Two 4 mm stainless plates form a rocker in a robot's suspension. Between them turn the 21 mm wide eyes of a damper and a lift.

- Two M6 screws clamp the plates together. On each of them something must hold the plates 22 mm apart, so that the eyes keep 0.5 mm of float on each side.
- Tightening force: 9 kN a screw.
- The eyes and rods leave a space 25 mm in diameter round each screw.
- The plates must stay parallel.
- Outdoors, in dust and rain.
- 24 a year.

Clamping force and length are all that matter here, so a plain sleeve does the job. With 12 mm outside and a 6.6 mm bore for the M6 screw, it has 79 mm² of section. The 9 kN then gives 114 MPa, under half the yield of 6061-T6.

Aluminium drills and parts quickly from bar, and needs no paint against rain, though its ends should be checked for corrosion where they touch the stainless plates. Paint on the ends would also spoil the length.

That length, 22 mm, sets the eyes' float, and two unequal sleeves would tilt the plates. Each one is therefore parted slightly long and then faced. The outside diameter stays well within the free space, so the eyes never touch it.

The model, in CadQuery:

```python
"""Rocker spacer."""

import cadquery as cq

CLEAR = {3: 3.4, 4: 4.5, 5: 5.5, 6: 6.6, 8: 9, 10: 11}
FORK = 22

d = 12
hole = CLEAR[6]
length = FORK

result = cq.Workplane("XY").circle(d / 2).circle(hole / 2).extrude(length)
```
